Two spur gears run in grease in an oval case on the side of a robot's wrist. The case needs a lid that can be taken off to reach them.

- Datum: the first gear's centre, on the case's machined rim. The second centre lies 108 mm along.
- The case is 152 mm wide with round ends, and its room is 118 mm wide.
- The rim has ten M6 threads, 13 deep. Four lie round each centre at a radius of 67.5, at 22.5° and 67.5° to either side of the outward long axis. Two lie at mid-length, 67.5 to either side.
- The gears stay 8 mm below the rim, but their end screws stand 1 mm above it, 10 mm across, and turn.
- Old grease leaves here, through an opening for an M10 sealing plug.
- Dust and coolant outside; liquid sealant is allowed.
- 3,000 a year.

This is a shallow dish with all its draft in one direction, so it suits a gravity die, and at 3,000 a year the die is well used. A356 keeps weight off the wrist.

The turning screws stand 1 mm proud, so the inside is hollowed 9 mm deep, which leaves 8 mm of air. The hollow's sides slope at 30° and leave a broad flat land for the sealant. The face is milled, since a cast one would not seal.

The rim is 11 mm thick. Shallow counterbores give each M6 head a flat seat with 9 mm of metal under it. The middle rises to 18 mm, so there is 8 mm of thread for the plug, midway between the gears. The outer edge follows the case, with 3° of draft, and the edge of the raised middle is rounded by 6.

The part in CadQuery (millimetres):

```python
"""Gear cover."""

import math
import cadquery as cq

STOCK = 3  # on the machined faces of castings
CLEAR = {4: 4.5, 5: 5.5, 6: 6.6, 8: 9, 10: 11, 12: 13.5, 16: 17.5, 20: 22}
HEAD = {4: (7, 3), 5: (8.5, 4), 6: (10, 5), 8: (13, 6), 10: (16, 8), 12: (18, 10), 16: (24, 14), 20: (30, 17)}  # ISO 4762: head, key


def polar(circle, angles):
    return [(circle / 2 * math.cos(math.radians(a)), circle / 2 * math.sin(math.radians(a))) for a in angles]


LAY_X = 2 * 54
GEAR_CASE_D = 152
GEAR_COVER_BOLTS = [(x + LAY_X * (x > 0), y) for x, y in polar(135, (-67.5, -22.5, 22.5, 67.5, 112.5, 157.5, 202.5, 247.5))] + [(LAY_X / 2, 67.5), (LAY_X / 2, -67.5)]
GEAR_COVER_H = 18


def level(z, x=LAY_X / 2):
    return cq.Workplane("XY", origin=(x, 0, z))


def gear_cover_casting():
    hollow = level(-STOCK).slot2D(LAY_X + 112, 112).extrude(9 + STOCK, taper=30)
    return (
        level(-STOCK)
        .slot2D(LAY_X + GEAR_CASE_D + 1, GEAR_CASE_D + 1)
        .extrude(11 + STOCK, taper=3)
        .copyWorkplane(level(11))
        .slot2D(LAY_X + 120, 120)
        .extrude(GEAR_COVER_H - 11, taper=40)
        .faces(">Z")
        .edges()
        .fillet(6)
        .cut(hollow)
    )


result = (
    gear_cover_casting()
    .cut(level(0).rect(280, 170).extrude(-(STOCK + 1)))
    .copyWorkplane(level(11, x=0))
    .pushPoints(GEAR_COVER_BOLTS)
    .cboreHole(CLEAR[6], HEAD[6][0] + 2, 2)
    .copyWorkplane(level(GEAR_COVER_H))
    .pushPoints([(0, 0)])
    .cboreHole(10, 26, 1)
)
```
